The lid of a slide-in drone battery has two jobs beyond covering the cell: it locks the pack in, and it keeps it from going in upside down. Measure in mm from the middle of the front face at the seam, y back, z up.

The tray below is 27.6 x 53.6 outside. Its locating pegs reach x ±12.7 and z 1.5, and its tail wall rises to z 3.4 between x ±9.8. Its thumb tab, 18 wide, runs out to y 62.1 between z -1.4 and 0. The lid is glued to the tray along the seam. The cell's top is at z 2.9. An upright board, 0.8 thick with its front at y 4.4, reaches z 5.5. It has a 10 x 6 contact block in front, a USB-C socket at the -x side, both centred on the seam, and a lamp at x 0, z 4.

Ledges outside x ±12.4 hold the pack down at z 6.75, and so does the top of the bay's mouth, which has notches at x ±11, 1.7 wide, up to z 8.05. The bay's floor, at z -6.7, has no such notches. A tail wall above the pack has its inner face at y 51.9. The pack weighs 24 g and sees 100 times gravity. One hand must release it. We need 60,000 a year.

Lock and key can both be moulded into the lid, so no spring or extra part is needed. ABS, 1.0 mm thick, is stiff enough for a case and bends enough for a latch.

The latch is a strip 18 mm wide and 1.7 thick, freed by 1 mm slits. Its barb stands 15.2 mm from the root and catches 1.0 mm of the tail wall. Bending it that far strains it 1.5 x 1.7 x 1.0 / 15.2² = 1.1 %. In a knock the barb holds 24 N on 18 mm², or 1.3 MPa. A sloped front lets the pack click in, and the strip runs on to y 62.1 as a ribbed finger tab. The slits leave narrow openings over the cell, which I accept.

Two ribs, 1.2 mm square, run along the top at x ±11 and pass the mouth's notches. With the pack upside down they have no notches to pass. A slit above the contact block shows the lamp.

The model, in CadQuery:

```python
"""Battery lid. Upper half, with the two key ribs and a latch that catches inside the tail wall.
The middle of the front face at the seam, from which the brief measures, lies at (0, 6.5, 14) here."""

from math import radians, tan
import cadquery as cq

DRAFT = 1  # degrees; the ribs inside take RIB_DRAFT
RIB_DRAFT = 0.6
FRAME_WALL = 0.8
TAIL_Y = 60.5
BELLY_Z = 6.5
FLOOR_Z = BELLY_Z + FRAME_WALL
PCB_T = 0.8  # thickness of the upright charge board
PACK_X, PACK_Y, PACK_Z, PACK_WALL = 13.8, 6.5, (FLOOR_Z + 0.1, 20.6), 1  # the battery and all in it
PACK_SPLIT = sum(PACK_Z) / 2
PACK_RIB_X, PACK_RIB = 11, 1.2  # two square ribs on the lid let it in one way up only
CHARGE_Y = 10.9
CHARGE_HALF = (12.5, 5.5)
CHARGE_LAMP = 4
USB_SIZE = (8.94, 3.26, 6.8)  # a USB Type-C receptacle's shell
LATCH_ROOT = 43
LATCH_W = 18
LATCH_T = 1.7
LATCH_BARB = 1
LATCH_TAB = 8.5
GRIP_RIBS = (0.7, 3.1, 5.5)  # from the ends of the two tabs
LINTEL_Y = TAIL_Y - 2  # the tail wall is doubled where the latch catches
CONTACT_W = 10
CONTACT_H = 6


def block(x0, x1, y0, y1, z0, z1, draft=0, r=0):
    """A block of that plan at z0 that narrows toward z1; r rounds the upright corners of a drafted one."""
    w, h = x1 - x0, y1 - y0
    base = cq.Workplane("XY", origin=((x0 + x1) / 2, (y0 + y1) / 2, z0))
    if not draft:
        return base.rect(w, h).extrude(z1 - z0)
    less = abs(z1 - z0) * tan(radians(draft))
    wide = cq.Sketch().rect(w, h)
    narrow = cq.Sketch().rect(w - 2 * less, h - 2 * less)
    if r:
        wide = wide.vertices().fillet(r)
        narrow = narrow.vertices().fillet(r)
    return base.placeSketch(wide, narrow.moved(cq.Location(cq.Vector(0, 0, z1 - z0)))).loft(ruled=True)


def across(points, x0, x1):
    """An outline of (y, z) points, drawn out from x0 to x1."""
    return cq.Workplane("YZ", origin=(x0, 0, 0)).polyline(points).close().extrude(x1 - x0)


PACK_END = TAIL_Y - 0.4
LATCH_Y, TAB_END = LINTEL_Y - 0.3, PACK_END + LATCH_TAB  # the barb's face, just inside the tail wall; the end of both tabs
CHARGE_BACK = CHARGE_Y + PCB_T


def pack(inset=0):
    """The upper half of the battery case, drafted from its seam; with an inset, the room in it."""
    front, back, x = PACK_Y + inset, PACK_END - inset, PACK_X - inset
    return block(-x, x, front, back, PACK_SPLIT, PACK_Z[1] - inset, DRAFT, 1.4 - inset)


def pack_openings():
    """Across the seam: for the blade socket, with a slit above it for the charge lamp, and for the USB socket."""
    x, z = CONTACT_W / 2 + 0.03, CONTACT_H / 2 + 0.03
    usb = (
        cq.Workplane("YZ", origin=(-PACK_X - 1, 0, 0))
        .center(CHARGE_Y - USB_SIZE[1] / 2, PACK_SPLIT)
        .slot2D(USB_SIZE[0] + 0.1, USB_SIZE[1] + 0.1, 90)
        .extrude(PACK_WALL + 1.3)
    )
    socket = block(-x, x, PACK_Y - 1, PACK_Y + 2, PACK_SPLIT - z, PACK_SPLIT + z)
    slit = block(-0.6, 0.6, PACK_Y - 1, PACK_Y + 2, PACK_SPLIT, PACK_SPLIT + CHARGE_LAMP + 0.5)
    return usb, socket.union(slit)


def pack_half():
    """Closed all round the cell; the charge board stands between a rib behind it and one in the corner before it."""
    root = PACK_Z[1] - PACK_WALL / 2
    half = pack().cut(pack(PACK_WALL))
    for opening in pack_openings():
        half = half.cut(opening)
    return (
        half
        .union(block(-1.2, 1.2, CHARGE_BACK, CHARGE_BACK + 1.1, root, PACK_SPLIT + 1, RIB_DRAFT))
        .union(block(CHARGE_HALF[0] - 0.8, PACK_X - PACK_WALL / 2, CHARGE_Y - 1.1, CHARGE_Y, root, PACK_SPLIT + 1, RIB_DRAFT))
    )


top, w, barb = PACK_Z[1], LATCH_W / 2, PACK_Z[1] + LATCH_BARB + 0.15

latch = across([(LATCH_ROOT - 6, top - PACK_WALL), (LATCH_ROOT - 1, top - LATCH_T), (TAB_END, top - LATCH_T), (TAB_END, top), (LATCH_Y, top), (LATCH_Y, barb),
                (LATCH_Y - 0.6, barb), (LATCH_Y - 4, top), (LATCH_ROOT - 6, top)], -w, w)
for y in GRIP_RIBS:
    latch = latch.union(across([(TAB_END - y + a, top + b) for a, b in ((-0.65, -0.1), (0.65, -0.1), (0.45, 0.6), (-0.45, 0.6))], -w, w))

key_rib = across([(PACK_Y + 0.3, top - 0.1), (PACK_END - 0.3, top - 0.1), (PACK_END - 0.3, top + PACK_RIB), (PACK_Y + 0.6, top + PACK_RIB)],
                 PACK_RIB_X - PACK_RIB / 2, PACK_RIB_X + PACK_RIB / 2)

lid = (
    pack_half()
    .cut(block(-w - 1, w + 1, LATCH_ROOT, 70, PACK_SPLIT - 1, top + 1))
    .union(latch)
    .union(key_rib)
    .union(key_rib.mirror("YZ"))
)

result = lid
```
